Please design the upper body of a pool cleaner. It covers a turning cassette, holds the nut that keeps this in, and carries the handle.

Along the tube's axis s (from the floor), with v square to it toward the handle and x across:

- The cassette needs a radius of 29 mm from s = 64 to 190. Below that, its nose runs in the foot's arch, of 26.5 mm outer radius.
- The foot's seat is at s = 64, with 2.9 mm screws at x ±39.4, v -2, that enter 10 mm deep, and 3.3 mm square holes for dowels at the same x, v -7.2.
- The nut's 61.7 mm spigot enters at the top. Two grooves at ±x start at s = 195, 2.6 mm high and 12.3 mm wide, with floors at radius 29.2. They pull up the tube with 100 N.
- The handle's two 4.2 mm screws enter 13 mm deep along v at s 161, v 90.6 and s 175, v 86.4. One may pull with 200 N. Round each, the handle has a notch 7.2 mm wide.
- The keel's two screw bosses, 6 mm across, reach up to s = 206 at x ±23.3, v -25.9. A cover closes the top, and its screws in these bosses clamp the upper body to the keel.

The cleaner weighs as little as 0.5 N in water, so trapped air would float it. Sun and chlorine; 60,000 a year.

The nut's pull shapes the top. An unbroken collar carries two teeth, 12 mm wide and 2.4 mm thick, that reach in to radius 29.4. Each takes 50 N, or 50/(12 x 2.4) = 1.7 MPa in shear.

A hollow neck rises to the handle, with a boss for each screw. Leaving out the point, about 9.6 mm of thread holds: 200/(π x 4.2 x 9.6) = 1.6 MPa. Square keys round the screws take the side loads.

The neck would trap air, so a 3 mm hole in its deck opens into a groove of 4.2 x 1.2 mm that leads to both flanks.

At the foot, thicker walls take the two screws, and a dowel beside each locates the piece first. Walls are 2.4 mm. Ten blind louvres a side have a 2 mm floor.

ASA stands the sun. The mould's halves part sideways over the louvres; a core leaves toward the keel, and slides form collar, saddle and feet.

The part in build123d (millimetres):

```python
"""Cowl. X runs across, Y is v and Z is s. Only BULB, the handle's body, is drawn upright from the floor."""

import math
from bisect import bisect
from functools import cache
from itertools import accumulate
from build123d import *

LEAN = 47  # of the tube, from the floor
WALL = 2.4
DRAFT, PIN_DRAFT = 1, 0.6
SIDES = (1, -1)
UP_TUBE = Vector(0, math.cos(math.radians(LEAN)), math.sin(math.radians(LEAN)))
TUBE = Plane(origin=(0, 0, 0), x_dir=(-1, 0, 0), z_dir=UP_TUBE).location
SLOPE, PIN_SLOPE = math.tan(math.radians(DRAFT)), math.tan(math.radians(PIN_DRAFT))
SCREW_LONG = 13
PILOT_D = 2.4
CLEAR_D = 3.3
BOSS_D = 6.2
LEAD_IN, LOCATING_PLAY = 0.4, 0.2  # of pilots, dowels and spigots, and the play of these in their holes
DOWEL_D, DOWEL_H = CLEAR_D - LOCATING_PLAY, 2.5  # moulded on, they hold a piece in line until it is screwed
MOUTH_S = 64
COWL = [(44, 36, 36, 2.8, 0, 15, 0), (47, 39, 44, 2.8, 0, 15, 0), (53, 41, 48.5, 2.9, 0, 15, 0),
        (66, 42.5, 50, 3, 0, 15, 0), (90, 43.5, 51, 3, 0, 15, 0),
        (118, 43.5, 50.5, 2.9, 2, 15, 2), (138, 43.5, 49, 2.7, 8, 15, 5), (155, 43.5, 47, 2.5, 21, 15, 12), (170, 43, 44, 2.3, 41, 15, 24),
        (184, 42.5, 41, 2.1, 63, 15, 35), (198, 41.5, 39, 2, 73, 14.5, 28), (214, 39, 36, 2, 72, 14, 0)]
LOUVRE_FLOOR = [(50, 38, 42), (66, 40.5, 44), (90, 41.5, 45), (138, 41.5, 44.5), (170, 41, 41), (188, 40, 37)]  # s, half width, height
LOUVRE_FIRST, LOUVRE_PITCH, RIB_T, FLOOR_T = 61, 12.6, 2, 2
LOUVRES = [(8.5, 12), (8.5, 10), (8.5, 11), (8.5, 13), (8.5, 16), (9, 18), (10.5, 19), (13.5, 19),
           (16.5, 18), (19, 16)]  # x of the upper end, v of the lower
LOUVRE_TOP, LOUVRE_RAKE = 50, 6
COWL_EDGE = [(78, -10), (84, -2), (92, 3), (103, 7), (118, 10.5), (140, 13), (160, 11), (178, 6.5), (190, 2.5), (195, -3)]  # s, v
COWL_SCREW_X = 39.4
COWL_SCREW_V = -2
COWL_DOWEL_V, COWL_CORING = -7.2, (3, 3.8)  # a dowel beside each screw; diameter and v of a hole that cores the wall
DECK = [(112, 175), (117.5, 164), (122, 155), (130, 143), (145, 128), (160, 115.5), (173.5, 106), (184.5, 97),
        (190.5, 89), (195.3, 79), (202.3, 57), (206, 32)]  # seam under the cover
COLLAR_S = 195
COVER_S = 206
COLLAR_BORE, TOOTH_W, TOOTH_R = 62.6, 12, 29.4
VENT_D, VENT_V = 3, 76  # lets the air out of the neck
VENT_GROOVE_W, VENT_GROOVE_DEPTH = 4.5, 1.2
NECK_RECESS = [(25, 26), (18.6, 40), (14.8, 52), (11.6, 68)]  # x, v
COLLAR_SCREW_R, COLLAR_SCREW_ANGLE = 34.8, 42
BULB = [(-41.5, 4, 195, 200.6, 198.3), (-38, 14, 188, 204.5, 197.2), (-30, 24, 180.5, 208.5, 194.9),
        (-16, 31.5, 174, 212, 192.6), (2, 35.3, 171.5, 214, 193),
        (16, 34.8, 171, 214, 194.5), (30, 31.5, 172.5, 212, 196.9), (45, 25.5, 177.5, 208.5, 199.9),
        (56, 19.5, 185, 206.5, 201), (65, 14, 192.5, 204.5, 200)]
NECK_SCREWS = [(161, 93.6), (175, 89.4)]  # s, v of the heads
NECK_SCREW_LONG = 16
NECK_PILOT_D = 3.4
NECK_BOSS_D = 8.4
NECK_SEAT_T = 3
NECK_KEY = 7


def eased(rows, count, over):
    """Rows at even steps on curves through the given ones that never overshoot; over: the columns that measure a step."""
    steps = [math.dist([a[i] for i in over], [b[i] for i in over]) for a, b in zip(rows, rows[1:])]
    rates = [[(v - u) / h for u, v in zip(a, b)] for a, b, h in zip(rows, rows[1:], steps)]
    slopes = [rates[0], *([2 * p * q / (p + q) if p * q > 0 else 0 for p, q in zip(a, b)] for a, b in zip(rates, rates[1:])), rates[-1]]
    out = []
    for i in range(count):
        s, k = i * sum(steps) / (count - 1), 0
        while k < len(steps) - 1 and s > steps[k]:
            s, k = s - steps[k], k + 1
        t, h = s / steps[k], steps[k]
        out.append([(1 + 2 * t) * (1 - t) ** 2 * a + t * (1 - t) ** 2 * h * p + t * t * (3 - 2 * t) * b + t * t * (t - 1) * h * q
                    for a, b, p, q in zip(rows[k], rows[k + 1], slopes[k], slopes[k + 1])])
    return out


def bow(point, fullness, count, way):
    """Half a superellipse as one spline. point(across, up) places its unit form; it leaves along way and comes back against it."""
    turns = [k * math.pi / 600 for k in range(601)]
    fine = [Vector(point(math.copysign(abs(math.cos(t)) ** (2 / fullness), math.cos(t)), round(math.sin(t), 12) ** (2 / fullness))) for t in turns]
    run = [0, *accumulate((b - a).length for a, b in zip(fine, fine[1:]))]
    spots = [(bisect(run, s := run[-1] * k / count) - 1, s) for k in range(1, count)]
    points = [fine[0], *(fine[i] + (fine[i + 1] - fine[i]) * ((s - run[i]) / (run[i + 1] - run[i])) for i, s in spots), fine[-1]]
    step = Vector(way) * (run[-1] / count)
    return Edge.make_spline(points, [step, -step], parameters=list(range(count + 1)), scale=False)


def chain(*runs):
    """A closed outline: each run of points is a line or a spline, and straight lines close the gaps."""
    edges = [Edge.make_line(*run) if len(run) == 2 else Edge.make_spline([Vector(p) for p in run]) for run in runs if len(run) > 1]
    gaps = [(Vector(a[-1]), Vector(b[0])) for a, b in zip(runs, runs[1:] + runs[:1])]
    return Wire(edges + [Edge.make_line(a, b) for a, b in gaps if (a - b).length > 1e-6])


def corners(*points):
    return [[p] for p in points]


def across(*runs, half=120):
    """A side outline in (s, v), drawn right across the tube."""
    return Solid.extrude(Face(Plane.ZY.offset(-half) * chain(*runs)), Plane.ZY.z_dir * 2 * half)


def inset(points, by):
    """An open row of points, moved to its left."""
    ways = [(Vector(points[min(k + 1, len(points) - 1)]) - Vector(points[max(k - 1, 0)])).normalized() for k in range(len(points))]
    return [(a - way.Y * by, b + way.X * by) for (a, b), way in zip(points, ways)]


def turned(*runs):
    """A profile in (r, z), revolved about Z."""
    return Solid.revolve(Face(Plane.XZ * chain(*runs)), 360, Axis.Z)


def peg(d, start, way, length, draft=DRAFT):
    """A round boss or core pin, d across at its start, that narrows along way."""
    return Solid.make_cone(d / 2, d / 2 - length * math.tan(math.radians(draft)), length, Plane(origin=start, z_dir=way))


def pilot(start, way, depth, d=PILOT_D):
    """A cored hole, d across behind the lead-in at its mouth, that narrows along way."""
    r = d / 2
    hole = turned(*corners((0, 0), (r + LEAD_IN, 0), (r, LEAD_IN), (r - depth * PIN_SLOPE, depth), (0, depth)))
    return hole.moved(Plane(origin=start, z_dir=way).location)


def dowel(tip, back, length, d=DOWEL_D):
    """A locating pin, d across behind the lead-in at its tip, that widens toward its root."""
    r = d / 2
    pin = turned(*corners((0, 0), (r - LEAD_IN, 0), (r, LEAD_IN), (r + length * PIN_SLOPE, length), (0, length)))
    return pin.moved(Plane(origin=tip, z_dir=back).location)


def drafted(points, low, high, draft=DRAFT):
    """A wall or rib on a polygon that narrows from z = low to z = high."""
    face = Face(Wire.make_polygon([(x, y, low) for x, y in points]))
    if face.normal_at().Z * (high - low) < 0:
        face = Face(Wire.make_polygon([(x, y, low) for x, y in points[::-1]]))
    return Solid.extrude_taper(face, (0, 0, high - low), draft)


def rectangle(x0, x1, y0, y1):
    return [(x0, y0), (x1, y0), (x1, y1), (x0, y1)]


def cowl_loft(rows, count, below=0):
    """A barrel, with a neck rising from it, through rows like those of COWL. below: a room inside, which runs on so far down and widens."""
    def section(s, half, high, fullness, neck, neck_half, lean):
        def point(x, up):
            bell = 1 / (1 + (x * half / neck_half) ** 4)
            return x * half, up * (high + neck * bell), s - lean * up * bell
        top = bow(point, fullness, 22 if count > 8 else 10, (0, 1, 0))
        if not below:
            return Wire([top, bow(lambda x, up: (-x * half, -up * half, s), 2, 12, (0, -1, 0))])
        base = [(-half, 0, s), (-half - below * SLOPE, -below, s), (half + below * SLOPE, -below, s), (half, 0, s)]
        return Wire([top, *(Edge.make_line(a, b) for a, b in zip(base, base[1:]))])
    return Solid.make_loft([section(*row) for row in eased(rows, count, over=(0, 2, 4, 6))])


@cache
def cowl_skin():
    return cowl_loft(COWL, 22)


def louvre_floor(wall=0.0):
    rows = [(s - wall / 2, half - wall, high - wall, 2.3 - 0.3 * (s > 150), 0, 15, 0) for s, half, high in LOUVRE_FLOOR]
    return cowl_loft(rows, 6, below=46)


def under_deck(lift=0.0):
    """All that lies under the seam between cowl and cover, raised by lift."""
    line = [*inset(DECK, lift)[:-1], (COVER_S + lift, DECK[-1][1])]
    return across(line, *corners((COVER_S + lift, -70), (0, -70), (0, line[0][1])))


def under_collar():
    """The room between the cowl's front wall and the collar's lower face; both lean by the draft."""
    return across(*corners((COWL[0][0] + 0.5, -100), (COLLAR_S + 100 * SLOPE, -100),
                           (COLLAR_S - 130 * SLOPE, 130), (COWL[0][0] + 0.5 + 230 * SLOPE, 130)))


@cache
def cowl_room():
    rows = [(s + WALL * (s < 50) - 1.5 * (s < 45), half - WALL, high - WALL, n, neck, k - WALL, lean - min(WALL, lean / 5))
            for s, half, high, n, neck, k, lean in COWL]
    spine = [(LOUVRE_FIRST + k * LOUVRE_PITCH, LOUVRES[k][0] - FLOOR_T - 0.6) for k in (4, 6, 7, 8, 9)]
    first, last = LOUVRE_FIRST - LOUVRE_PITCH / 2 - 1.2, spine[-1][0] + LOUVRE_PITCH / 2 + 1.2
    half = [(60, 30), (60, first), (spine[0][1], first), *((x, s) for s, x in spine), (spine[-1][1], last), (60, last), (60, 220)]
    def plan(v, grow):
        points = [(x + grow, s + grow * ((s == first) - (s == last))) for x, s in half]
        return Wire.make_polygon([(x, v, s) for x, s in points] + [(-x, v, s) for x, s in points[::-1]])
    with BuildPart() as room:
        add(cowl_loft(rows, 22, below=52))
        add(Solid.make_loft([plan(-60, 1.1), plan(130, -0.9)], ruled=True), mode=Mode.INTERSECT)
        add(louvre_floor(FLOOR_T))
        add(across(*corners((140, 75), (148.2, 75), (149.1, 80), (149.7, 110), (140, 110))),
            mode=Mode.SUBTRACT)  # the neck's throat, which a core must leave
        add(under_deck(-WALL), mode=Mode.INTERSECT)
        add(under_collar(), mode=Mode.INTERSECT)
    return room.part


def slot(plane, length, start_w, end_w):
    """A louvre's outline: round at the plane's origin, and widening along X."""
    a, b = start_w / 2, end_w / 2
    end = Edge.make_line((length, -b), (length, b))
    return plane * Wire([Edge.make_three_point_arc((a, a), (0, 0), (a, -a)), Edge.make_line((a, -a), end @ 0), end, Edge.make_line(end @ 1, (a, a))])


def cowl_louvres():
    with BuildPart() as cuts:
        for k, (x, low) in enumerate(LOUVRES):
            s, wide = LOUVRE_FIRST + k * LOUVRE_PITCH, LOUVRE_PITCH - RIB_T
            out = Vector(0, 1, 0).rotate(Axis.Z, -LOUVRE_RAKE)
            plane = Plane(origin=(x, LOUVRE_TOP, s), x_dir=out.rotate(Axis.Z, -90), z_dir=out)
            cut = Solid.extrude(Face(slot(plane.offset(-50), 60, wide - 1.2, wide + 0.4)), out * 85)
            add(cut.split(Plane(origin=(44, low, 0), z_dir=(0.1, 1, 0))))
        mirror(about=Plane.YZ)
        add(louvre_floor(), mode=Mode.SUBTRACT)
    return cuts.part


def bulb_loft(rows, fullness=(2.2, 2.3), opens=1):
    """A body along y through rows like those of BULB. Its flat ends have draft: it opens upward (1) or downward (-1)."""
    def section(y, half, low, high, mid):
        rise = Vector(0, opens * SLOPE * (y - middle) / (rows[-1][0] - middle), 1)
        return Wire([bow(lambda x, up: Vector(x * half, y, mid) + rise * up * (high - mid), fullness[0], 12, rise),
                     bow(lambda x, up: Vector(-x * half, y, mid) + rise * up * (low - mid), fullness[1], 12, -rise)])
    middle = (rows[0][0] + rows[-1][0]) / 2
    return Solid.make_loft([section(*row) for row in eased(rows, 18, over=(0, 1))])


def collar_screws():
    """Where the screws stand that hold cover and cowl to the keel: x, v."""
    return [tuple(Vector(0, -COLLAR_SCREW_R).rotate(Axis.Z, side * COLLAR_SCREW_ANGLE))[:2] for side in SIDES]


def neck_keys(play=0.0):
    """On the neck's saddle, one round each screw: square behind, and upright in front. With play, their notches in the handle"""
    half, high = (NECK_KEY + play) / 2, 5
    front = high * math.tan(math.radians(LEAN + DRAFT))
    with BuildPart() as key:
        with BuildSketch(Plane.XZ.offset(NECK_SEAT_T)):
            Rectangle(2 * half, 2 * half)
        with BuildSketch(Plane.XZ.offset(NECK_SEAT_T + high)):
            Polygon(*rectangle(-half - high * SLOPE, half + high * SLOPE, -half - front, half + high * SLOPE), align=None)
        loft(ruled=True)
    return [key.part.moved(Pos(0, v, s)) for s, v in NECK_SCREWS]


def vent_groove(grow=0.0):
    """Leads the air from the neck's vent and recess to both flanks. It leaves under the cover's overhang, so that the cleaner sinks"""
    half, flank = VENT_GROOVE_W / 2 + grow, NECK_RECESS[0][0]
    side = [(half, NECK_RECESS[-1][1] - half), (half, VENT_V - half), (flank, VENT_V - half), (flank, VENT_V + half)]
    tee = drafted([*side, *((-x, v) for x, v in side[::-1])], COVER_S, COLLAR_S - WALL)
    return tee - under_deck(-VENT_GROOVE_DEPTH - grow)


from_floor = TUBE.inverse()
front = corners((30, 190), (30, 36.3), (COWL[0][0] + 0.05, 36.3), (COWL[0][0] + 0.17, 28), (47, 28), (MOUTH_S, 6), (MOUTH_S, COWL_EDGE[0][1]))
boss = COWL_SCREW_X - BOSS_D / 2
with BuildPart() as room:
    add(cowl_room())
    add(bulb_loft(BULB).moved(from_floor * Pos(0, 1.5, -2.2)), mode=Mode.SUBTRACT)
    add([peg(NECK_BOSS_D, (0, v - NECK_SCREW_LONG - 1, s), (0, 1, 0), NECK_SCREW_LONG, -DRAFT) for s, v in NECK_SCREWS], mode=Mode.SUBTRACT)
    for side in SIDES:  # thicker walls for the foot's screws
        add(drafted(rectangle(side * (boss + 0.2), side * 50, -MOUTH_S - SCREW_LONG - 1, 6 - MOUTH_S), -12, 36, -0.7).rotate(Axis.X, -90),
            mode=Mode.SUBTRACT)
with BuildPart() as cowl:
    add(cowl_skin())
    add(under_deck(), mode=Mode.INTERSECT)
    add(bulb_loft(BULB).moved(from_floor), mode=Mode.SUBTRACT)  # the saddle for the handle
    add(room.part, mode=Mode.SUBTRACT)
    add(across(*front, COWL_EDGE[:-1] + [(COLLAR_S + 3 * SLOPE, -3)], *corners((COLLAR_S + 60 * SLOPE, -60), (230, -60), (230, 190))),
        mode=Mode.INTERSECT)
    # the collar: a recess over its flange, and the bore with two teeth for the nut's bayonet
    add([peg(76.4, (0, 0, COLLAR_S + WALL), (0, 0, 1), 12, -DRAFT),
         drafted([*NECK_RECESS, *((-x, v) for x, v in NECK_RECESS[::-1])], COVER_S + 2, COLLAR_S + WALL)], mode=Mode.SUBTRACT)
    with BuildSketch(Plane.XY.offset(COLLAR_S - 2)):
        Circle(COLLAR_BORE / 2)
        Rectangle(COLLAR_BORE + 2, TOOTH_W, mode=Mode.SUBTRACT)
        Circle(TOOTH_R)
        for x, v in collar_screws():
            SlotCenterPoint((x * 0.93, v * 0.93), (x, v), BOSS_D + 0.5)
    extrude(amount=WALL + 4, mode=Mode.SUBTRACT)
    add([key.cut(room.part) for key in neck_keys()])
    add([pilot((0, v - NECK_SEAT_T, s), (0, -1, 0), NECK_SCREW_LONG - 1, NECK_PILOT_D + 0.06) for s, v in NECK_SCREWS], mode=Mode.SUBTRACT)
    for side in SIDES:
        x, depth = side * COWL_SCREW_X, SCREW_LONG - 0.6
        add(dowel((x, COWL_DOWEL_V, MOUTH_S - DOWEL_H), (0, 0, 1), DOWEL_H + 0.5))
        add([pilot((x, COWL_SCREW_V, MOUTH_S), (0, 0, 1), depth, PILOT_D + 0.06),
             peg(COWL_CORING[0], (x, COWL_CORING[1], MOUTH_S), (0, 0, 1), depth, PIN_DRAFT)], mode=Mode.SUBTRACT)
    add(peg(VENT_D, (0, VENT_V, COLLAR_S + 4), (0, 0, -1), 8, PIN_DRAFT), mode=Mode.SUBTRACT)
    add(vent_groove(), mode=Mode.SUBTRACT)
    add(cowl_louvres(), mode=Mode.SUBTRACT)

result = cowl.part
```
